A heatsink needs a finger latch that stops its corner lifting while the far end is tightened. Datum: stud axis on the base's top; x outward, y towards the fins, z up.

It swings in a 1.6 mm groove along y at x −7, z 0.8, in a plastic holder. The holder's rear face is at y 5.6. A pocket 3.5 mm above the pivot, ending at y −2.1, can take a free end. Stops are set for a loop leaning outward 13° when open and 39° when locked, and a cone between them pushes the rear leg 0.7 mm aside.

The catch's underside is at z −8.3, from x −9 to −5 and y −6 to −8; it pulls 45 N at y −7. The base is open from x −11.5 to −3 beyond y −4; it is 3.3 mm thick behind this opening and 4.5 mm outboard of it. Stay within y −9.5 and 8.5.

The 8.4 mm fastener rises to z 20.9, and an 8 mm driver shank must reach it when locked. Quantity: 100,000 a year.

The latch must hook, hinge and spring, so it is one piece of 1.4 mm spring-hard 301 stainless wire, bent on a CNC former and stress-relieved.

From the pivot the wire drops through the base's opening to a toe at z −9.4, which leaves 0.4 mm under the catch. The 26° swing moves the toe 4.4 mm outward, clear of the catch. Locked, it hangs 0.8 mm outboard of the pivot, so the pull closes the latch further. At the toe's bend, 45 N on a 3.0 mm lever gives 45 × 3.0 / (π × 1.4³/32) = 500 MPa as for a straight bar. The tight curve raises this by a third on its inside, to 668 MPa, and the pull itself adds 45 / 1.54 = 29 MPa. That makes about 700 MPa, still below the 965 MPa at which even full-hard 301 yields.

The finger loop is 24.5 mm long. Its bar passes the raised fastener's top edge, 23.0 mm from the pivot, with 0.8 mm to spare. Legs at y −7 and 6.5 leave 12.1 mm between them for the shank.

The free end turns back into the pocket, so that the loop can grip the holder. Bent to its fitted shape, the wire would only touch the pocket's end at y −2.1. The loop's two 5 mm corners are therefore each closed 2.5° further, which puts the free end at y −0.2, 1.9 mm past the pocket's end, while the wire is off its holder. The program draws it so, with pivot and foot where they lie when locked. On the holder the loop is sprung open to the places given above. The tight bends have a 1.4 mm inside radius, one wire diameter.

CAD program (CadQuery, mm):

```python
"""Right-hand wire, as bent and off its holder; pivot and foot lie as when locked."""

import math

import cadquery as cq

WIRE_D, WIRE_R, LOOP_R, FRONT_Y, REAR_Y = 1.4, 2.1, 5, -7, 6.5
PIVOT_X = -7
PIVOT_Z = 0.8
LOOP_L = 24.5
LOOP_LEAN = 39
WIRE_PRELOAD = 2.5  # each corner of the loop is closed so many degrees further than it sits
TAIL_L, TAIL_LEAN, TAIL_Y = 3.5, 5, -2.1  # the free end
FOOT_L, FOOT_LEAN, KNEE_Y, HEEL_Y, TOE_Y = 10.2, 4.5, -7.5, -2.8, -9


def about_pivot(length, lean):
    """x and z of a point so far along a leaning leg."""
    angle = math.radians(lean)
    return PIVOT_X + length * math.sin(angle), PIVOT_Z + length * math.cos(angle)


def wire_path(hand):
    """Corners and bend radii as fitted, from the free end round the loop and along the pivot to the foot."""
    tail, loop, pivot, foot = about_pivot(TAIL_L, TAIL_LEAN), about_pivot(LOOP_L, LOOP_LEAN), (PIVOT_X, PIVOT_Z), about_pivot(FOOT_L, 180 - FOOT_LEAN)
    way = [(tail, TAIL_Y), (tail, FRONT_Y), (loop, FRONT_Y), (loop, REAR_Y), (pivot, REAR_Y), (pivot, KNEE_Y), (foot, HEEL_Y), (foot, TOE_Y)]
    return [cq.Vector(x, hand * y, z) for (x, z), y in way], [WIRE_R, LOOP_R, LOOP_R, WIRE_R, WIRE_R, WIRE_R]


def preloaded(corners):
    """The corners off the holder: the loop's two are closed further, while pivot and foot stay in place."""
    angle = math.radians(WIRE_PRELOAD)
    for k in (3, 2):  # the loop's rear corner, then its front one
        corner = corners[k]
        axis = (corners[k - 1] - corner).cross(corners[k + 1] - corner).normalized()
        turned = []
        for point in corners[:k]:
            arm = point - corner
            along = axis * (axis.dot(arm) * (1 - math.cos(angle)))
            turned.append(corner + arm * math.cos(angle) + axis.cross(arm) * math.sin(angle) + along)
        corners = turned + corners[k:]
    return corners


def rounded_path(corners, radii):
    """Straight legs joined by tangent bends."""
    edges = []
    start = corners[0]
    for before, corner, after, radius in zip(corners, corners[1:], corners[2:], radii):
        back = (before - corner).normalized()
        ahead = (after - corner).normalized()
        half = back.getAngle(ahead) / 2
        setback = radius / math.tan(half)
        bend_start = corner + back * setback
        bend_mid = corner + (back + ahead).normalized() * (radius / math.sin(half) - radius)
        bend_end = corner + ahead * setback
        edges.append(cq.Edge.makeLine(start, bend_start))
        edges.append(cq.Edge.makeThreePointArc(bend_start, bend_mid, bend_end))
        start = bend_end
    edges.append(cq.Edge.makeLine(start, corners[-1]))
    return cq.Wire.assembleEdges(edges)


hand = 1

corners, radii = wire_path(hand)
corners = preloaded(corners)
result = (
    cq.Workplane(cq.Plane(origin=corners[0], xDir=(1, 0, 0), normal=corners[0] - corners[1]))
    .circle(WIRE_D / 2)
    .sweep(rounded_path(corners, radii), transition="transformed")
)
```
